A hydraulic cylinder helps a large robot arm carry its own weight. This piston joins its rod to the pressure.

- Barrel: 63 mm honed steel bore.
- Rod: 32 mm, with a shoulder as datum. Behind the shoulder it has a 24.96 mm spigot, 14 mm long, then an M24 thread from 22 to 48 mm.
- At the shortest stroke, the barrel's closed end comes within 51 mm behind the shoulder.
- Oil acts on the rod side only: 241 bar in fast moves, 300 bar at the burst disc. The other side breathes air.
- No oil may pass round the piston or along the rod's thread.
- The joint to the rod must stay tight under reversing motion.
- 100 a year.

The oil pulls with 24.1 MPa × 2,313 mm² = 56 kN in fast moves, so the piston must be drawn hard against the rod's shoulder. I thread it M24 and give its dry face two 8 mm holes for a pin spanner. At 300 N m the preload is about 70 kN. A radial M6 set screw locks the thread; it lies behind the seal groove, where there is no pressure.

Cast iron runs well against the steel barrel, and one chucking turns all the diameters in line. The body is 62.9 mm across and carries an 8 mm wide groove for a polyurethane seal.

A 44 mm nose surrounds the rod's spigot. Its closed inner groove, 29 mm in diameter and 4.7 wide, holds a 2.5 mm O-ring and a back-up ring. The 2.02 mm gap squeezes the O-ring by 19%. At 48 mm long, the piston stays 3 mm clear of the barrel's end.

The part in build123d (millimetres):

```python
"""Balancer piston."""

import math
from collections import namedtuple
from build123d import *

Ring = namedtuple("Ring", "pcd count m")
Grub = namedtuple("Grub", "bore hub z turn")
Bearing = namedtuple("Bearing", "bore od width")
Cut = namedtuple("Cut", "kind at d top bottom was lead")
PITCH = {3: 0.5, 4: 0.7, 5: 0.8, 6: 1, 8: 1.25, 10: 1.5, 12: 1.75, 16: 2, 20: 2.5, 24: 3}
FINE, SET_SCREW = 1.5, 6  # the pitch of ports, plugs and glands; M6 x 6
LEAD = 0.8
RIM_RUN_OUT = 1.5
DRILL_POINT = 140
ROD_THREAD = 24
BARREL_BORE = 63
PISTON_T, PISTON_NOSE, PISTON_LAND, PISTON_SEAL, SPANNER_HOLES = 48, (44, 20), 8, Bearing(55, BARREL_BORE, 8), Ring(42, 2, 8)
ROD_SPIGOT = (25, 14)
ROD_CONE = 2
PISTON_GLAND = (29, -9.7, -5)


def sin(degrees):
    return math.sin(math.radians(degrees))


def cos(degrees):
    return math.cos(math.radians(degrees))


def tan(degrees):
    return math.tan(math.radians(degrees))


def polar(r, degrees, centre=(0, 0)):
    return centre[0] + r * cos(degrees), centre[1] + r * sin(degrees)


def spots(ring, centre=(0, 0)):
    return [polar(ring.pcd / 2, 360 * (k + 0.5) / ring.count, centre) for k in range(ring.count)]


def down(x=0, y=0, z=0):
    return Plane((x, y, z), (1, 0, 0), (0, 0, -1))


def outline(points, radius=0):
    with BuildSketch() as sketch:
        area = sum(a[0] * b[1] - a[1] * b[0] for a, b in zip(points, [*points[1:], points[0]]))
        Polygon(*(points if area > 0 else points[::-1]), align=None)
        if radius:
            fillet(sketch.vertices(), radius)
    return sketch.face()


def turned(profile, plane=Plane.XY):
    """A solid of revolution about the plane's normal, from (radius, height) corners."""
    with BuildPart() as part:
        revolve(Plane.XZ * outline(profile), Axis.Z)
    return plane * part.solid()


def rod(d, z0, z1, plane=Plane.XY, draft=0):
    """A round from z0 to z1; with draft it narrows toward z1."""
    return turned([(0, z0), (d / 2, z0), (d / 2 - abs(z1 - z0) * tan(draft), z1), (0, z1)], plane)


def slab(face, z0, z1, plane=Plane.XY, draft=0):
    with BuildPart() as part:
        extrude(Pos(0, 0, z0) * face, z1 - z0, taper=draft)
    return plane * part.solid()


def oblong(w, h, radius=0, centre=(0, 0)):
    return outline([(centre[0] + u * w / 2, centre[1] + v * h / 2) for u, v in ((-1, -1), (1, -1), (1, 1), (-1, 1))], radius)


def stadium(length, width):
    with BuildSketch() as sketch:
        SlotOverall(length, width)
    return sketch.face()


def stepped(outside, inside=(), lead=LEAD):
    """The corners of a turned piece, outside and inside, from (diameter, from, to) steps, with a chamfer on each free edge."""
    def corners(steps, way):
        points = []
        for k, (d, z0, z1) in enumerate(steps):
            c0, c1 = (min(lead, way * (d - steps[n][0]) / 4) if 0 <= n < len(steps) else lead for n in (k - 1, k + 1))
            points += [(d / 2 - way * c0, z0), (d / 2, z0 + c0)] if d and c0 > 0.13 else [(d / 2, z0)]
            points += [(d / 2, z1 - c1), (d / 2 - way * c1, z1)] if d and c1 > 0.13 else [(d / 2, z1)]
        return points
    return corners(outside, 1), corners(inside or [(0, outside[0][1], outside[-1][2])], -1)


def lathed(profile):
    return turned([*profile[0], *profile[1][::-1]])


def drilled(d, at, depth, top=0):
    return Cut("drill", at, d, top, top - depth, 0, 0)


def tapped(m, at, depth, top=0):
    return Cut("tap", at, m, top, top - depth, round(m - PITCH[m], 1), 0)


def pitch_of(cut):
    return FINE if cut.d - cut.was == FINE else PITCH.get(cut.d, 0)


def drill_depth(cut):
    """Where the drill's full diameter ends."""
    return cut.bottom - {"drill": 0, "ream": 0.6, "tap": 2.5 * pitch_of(cut)}[cut.kind]


def swept(cut):
    """What one feature takes away."""
    if cut.kind in ("skim", "channel", "flat", "slot"):
        return slab((stadium if cut.kind == "slot" else oblong)(*cut.d), cut.bottom, cut.top)
    if cut.kind == "rim":
        vee = outline([(RIM_RUN_OUT, cut.bottom), (RIM_RUN_OUT - cut.bottom + 1, 1), (RIM_RUN_OUT + cut.bottom - 1, 1)])
        bevel = Solid.sweep(Plane(cut.was @ 0, (cut.was % 0).cross(Vector(0, 0, 1)), -(cut.was % 0)) * vee, cut.was, transition=Transition.RIGHT)
        run_out = turned([(0, cut.bottom), (1 - cut.bottom, 1), (0, 1)])
        return bevel if cut.was.is_closed else bevel + [Pos(cut.was @ t + (cut.was % t).cross(Vector(0, 0, RIM_RUN_OUT))) * run_out for t in (0, 1)]
    r = cut.d / 2
    if cut.kind == "mouth":
        return rod(cut.d + 2 * cut.lead, cut.top, cut.bottom, draft=45)
    profile = [(0, cut.top), *([(r + cut.lead, cut.top)] if cut.lead else []), (r, cut.top - cut.lead), (r, cut.bottom)]
    if cut.kind in ("tap", "ream"):
        r = cut.was / 2
        profile += [(r, cut.bottom), (r, drill_depth(cut))]
    return turned([*profile, (0, cut.bottom if cut.kind in ("face", "bore") else drill_depth(cut) - r / tan(DRILL_POINT / 2))])


def machine(setups):
    if setups:
        add([plane * Pos(u, v) * tool for plane, cuts in setups.values() for cut, tool in zip(cuts, map(swept, cuts)) for u, v in cut.at], mode=Mode.SUBTRACT)


def grub_seat(grub, r):
    """A plane across a hub's set screw, r from the axis."""
    return Plane((*polar(r, grub.turn), grub.z), (0, 0, 1), (*polar(1, grub.turn), 0))


def grub_hole(grub):
    return {"set screw": (grub_seat(grub, grub.hub / 2), [tapped(SET_SCREW, [(0, 0)], (grub.hub - grub.bore) / 2 + 3)])} if grub else {}


ROD_NECK = -ROD_SPIGOT[1] - ROD_CONE
PISTON = stepped([(BARREL_BORE - 0.1, -PISTON_T, -PISTON_NOSE[1]), (PISTON_NOSE[0], -PISTON_NOSE[1], 0)],  # the nose holds the gland that seals on the rod's spigot
                 [(ROD_THREAD, -PISTON_T, ROD_NECK - 0.25), (ROD_SPIGOT[0], ROD_NECK, 0)], 0.5)
PISTON_GROOVES = [(PISTON_SEAL.bore, -PISTON_NOSE[1] - PISTON_LAND - PISTON_SEAL.width, -PISTON_NOSE[1] - PISTON_LAND)]
PISTON_GRUB = Grub(ROD_THREAD, BARREL_BORE - 0.1, SET_SCREW - PISTON_T, 0)
PISTON_HOLES = {"pin spanner": (down(z=-PISTON_T), [drilled(SPANNER_HOLES.m, spots(SPANNER_HOLES), 9)]), **grub_hole(PISTON_GRUB)}


def turned_piece(profile, cuts=None, grooves=()):
    with BuildPart() as part:
        add(lathed(profile))
        for d, z0, z1 in grooves:
            add(turned([(d / 2, z0), (d, z0), (d, z1), (d / 2, z1)]), mode=Mode.SUBTRACT)
        machine(cuts or {})
    return part.part


with BuildPart() as part:
    add(turned_piece(PISTON, PISTON_HOLES, PISTON_GROOVES))
    add(rod(*PISTON_GLAND), mode=Mode.SUBTRACT)

result = part.part
```
